A crane lowers steel parts into a nitriding furnace in a round basket. This is the basket's wall.

- Load space inside: at least 900 mm across and 1000 mm deep.
- The basket goes into a cylinder of 984 mm bore. Above its floor, 1032 mm are free.
- Foot: welded on a perforated floor disc of 924 mm diameter.
- Top: a band 60 mm high and 8 mm thick is drawn round the outside, flush with the upper edge, and welded on.
- Gas rises through the floor and must stay among the parts, not leak out sideways.
- Three crane hooks, up to 45 mm across, lift it at equal spacing near the top. Together they carry 925 kg, at under 150 °C.
- In service it stands at up to 650 °C in ammonia.
- 25 a year.

Ammonia at 650 °C calls for stainless steel, here 316. The wall stays plain but for the hook holes near its top, so the gas passes the load before it can leave. It is cut flat with a laser, rolled and welded along one seam.

An outside diameter of 916 mm leaves a 4 mm ledge on the floor disc for the weld, and 34 mm to the cylinder around it. With a 4.76 mm wall the bore is 906 mm. The height is 1010 mm, 22 mm short of what is above.

Each hook takes 925 × 9.81 / 3 = 3.0 kN. The three holes are 50 mm wide and centred 924 mm up, so their upper edge comes 1 mm under the band. The hook thus pulls against 61 mm of wall backed by the band, and shear in the wall alone is only 3000 / (2 × 61 × 4.76) = 5 MPa.

The part in FreeCAD (millimetres):

```python
"""Basket wall."""

import math

import FreeCAD as App
import Part
from FreeCAD import Vector

T5 = 4.76
BASKET_D = 916
BASKET_H = 1010
BASKET_RIM_H = 60
STUD_AZ = (30, 150, 270)


def outward(azimuth):
    """The horizontal direction that points away from the axis."""
    a = math.radians(azimuth)
    return Vector(math.cos(a), math.sin(a), 0)


def ported_tube(outside, wall, length, port, ports):
    """A tube on z = 0 with side holes at (azimuth, z)."""
    tube = Part.makeCylinder(outside / 2, length)
    bore = Part.makeCylinder(outside / 2 - wall, length)
    drills = [
        Part.makeCylinder(port / 2, outside, Vector(0, 0, z), outward(azimuth))
        for azimuth, z in ports
    ]
    return tube.cut(bore).cut(drills)


BASKET_HOOKS = 50, [(azimuth, BASKET_H - BASKET_RIM_H - 26) for azimuth in STUD_AZ]

result = ported_tube(BASKET_D, T5, BASKET_H, *BASKET_HOOKS)
Part.show(result)
```
